A bundle of cables, 14 mm across, hangs in a U between a lift's base and its platform. This part holds the moving end, so that 300 mm of travel never pulls on the plugs.

Measured from the lift's middle plane and the platform's underside:

- two M6 threads in the underside, 84 mm out, 24 mm apart lengthwise;
- bundle: upright, its centre 103 out, halfway between the threads, held 75 below;
- a girder's inner face is 126 out.

The load is a few newtons of cable, over several hundred thousand strokes. The hold must not cut the sleeve, and it must be possible to renew the cables with hand tools. 300 a year.

The bundle hangs beside the screws and well below them, so the natural shape is an angle: a 42 mm leg under the platform and an 89 mm leg down. The bundle lies flat against the upright leg, whose inner face is 110 out. With 4 mm of steel the outside is at 114, 12 mm short of the girder.

Two upright slots, 10 x 4 mm and 16 apart, take one cable tie round the bundle 75 below the platform. The tie is cut and replaced when cables are changed. The leg runs on 14 mm below the slots' centre, so the bundle leaves it beyond the tie. Left square, that lower edge would chafe the sleeve stroke after stroke: on the bundle's side it is rounded to 1 mm before plating.

A width of 46 mm takes both 6.6 mm screw holes. The load is tiny; 4 mm is there for stiffness against shaking. S355 is laser cut, folded once with a 4 mm inside radius and zinc plated.

The model, in CadQuery:

```python
"""Cable hanger. x runs out from the lift's middle plane; the platform's underside is at z = 500, and the bundle's centre at y = -80."""

import cadquery as cq

SIDES = (-1, 1)
CLEAR = {3: 3.4, 4: 4.5, 5: 5.5, 6: 6.6, 8: 9, 10: 11}
SCREW_Z = 204
RISE = 270
TOP_Z = SCREW_Z + RISE
ROLLER_D = 52
GUIDE_X = 110
LOOP_MOVING = (-80, 425)
UPPER_Z = TOP_Z + ROLLER_D / 2
STRIP_T = 4

HANGER_SCREWS = [(84, LOOP_MOVING[0] + 12), (84, LOOP_MOVING[0] - 12)]


def edge_at(x, z):
    """The edge along y through (x, z)."""
    return cq.selectors.NearestToPointSelector((x, LOOP_MOVING[0], z))


def tie_slots(*spots):
    """Two slots through the upright leg for a cable tie at each (y, z)."""
    return (
        cq.Workplane("YZ", origin=(GUIDE_X, 0, 0))
        .pushPoints([(y + side * 8, z) for y, z in spots for side in SIDES])
        .slot2D(10, 4, 90)
        .extrude(STRIP_T)
    )


def make_cable_hanger():
    foot_z = LOOP_MOVING[1] - 14
    bracket = (
        cq.Workplane("XZ", origin=(0, LOOP_MOVING[0], 0))
        .polyline([
            (72, UPPER_Z - STRIP_T),
            (GUIDE_X, UPPER_Z - STRIP_T),
            (GUIDE_X, foot_z),
            (GUIDE_X + STRIP_T, foot_z),
            (GUIDE_X + STRIP_T, UPPER_Z),
            (72, UPPER_Z),
        ])
        .close()
        .extrude(23, both=True)
    )
    bracket = bracket.edges(edge_at(GUIDE_X, UPPER_Z - STRIP_T)).fillet(STRIP_T)
    bracket = bracket.edges(edge_at(GUIDE_X + STRIP_T, UPPER_Z)).fillet(2 * STRIP_T)
    bracket = bracket.edges(edge_at(GUIDE_X, foot_z)).fillet(1)  # rounded where the bundle leaves the leg

    screw_holes = (
        cq.Workplane("XY", origin=(0, 0, UPPER_Z - STRIP_T))
        .pushPoints(HANGER_SCREWS)
        .circle(CLEAR[6] / 2)
        .extrude(STRIP_T)
    )
    return bracket.cut(tie_slots(LOOP_MOVING)).cut(screw_holes)


result = make_cable_hanger()
```
